The rear leg of each cross frame in our folding chair needs stiffening from inside. The leg is a straight aluminium tube, 25 x 2, with a 21 mm bore. Measure along it from the crossing rivet.

That 6 mm rivet is at 0 and a 6 mm link rivet is at +135.5, both square through the leg and parallel. The lower pivot is at −324, and the leg's bend starts at +236. The part goes in from the open lower end after the leg is finished, and the two rivets are set through it.

With the heaviest sitter the leg bends by 94 N·m at the crossing if front and rear share evenly, and by more when he leans back. The moment falls evenly to zero at −324 and at +286. Keep it light. There are two in each chair, so 100,000 a year.

The moment peaks at the crossing and fades both ways, so only the middle of the leg needs help. A tube puts its metal near the leg's wall, where it works best. I take 6061-T6, 20.64 x 1.8 (13/16 inch), which slides into the 21 mm bore with 0.36 mm to spare.

Leg and insert together have 14,400 mm⁴ against 9,630 for the leg alone. Once the leg bows on to the insert, the stress at the crossing is 94,000 × 12.5 / 14,400 = 82 MPa instead of 122.

It starts at −120. There the bare leg carries 59 N·m, or 77 MPa, so a longer insert would gain little. The upper end is at +150, which takes it past the link rivet. That makes 270 mm.

Two 6.2 mm holes, at 0 and 135.5, let the rivets hold it in place. It is only sawn and drilled.

The part in OpenSCAD (millimetres):

```openscad
// Cross insert.

$fn = 96;

TUBE = 25;
RIVET = 6;
HOLE_PLAY = 0.2;
HOLE = RIVET + HOLE_PLAY;
TO_LINK = 135.5;

// 13/16 inch tube in each rear leg, over the crossing
INSERT = 20.64;
INSERT_WALL = 1.8;
INSERT_X = [-120, 150];

INSERT_HOLES = [for (x = [0, TO_LINK]) [x, 0]];

eps = 0.01;

module tube() {
    length = INSERT_X[1] - INSERT_X[0];
    translate([INSERT_X[0], 0, 0])
        rotate([0, 90, 0])
            difference() {
                cylinder(d = INSERT, h = length);
                translate([0, 0, -eps])
                    cylinder(d = INSERT - 2 * INSERT_WALL, h = length + 2 * eps);
            }
}

module drills() {
    for (p = INSERT_HOLES)
        translate([p[0], 0, p[1]])
            rotate([90, 0, 0])
                cylinder(d = HOLE, h = 2 * TUBE, center = true);
}

difference() {
    tube();
    drills();
}
```
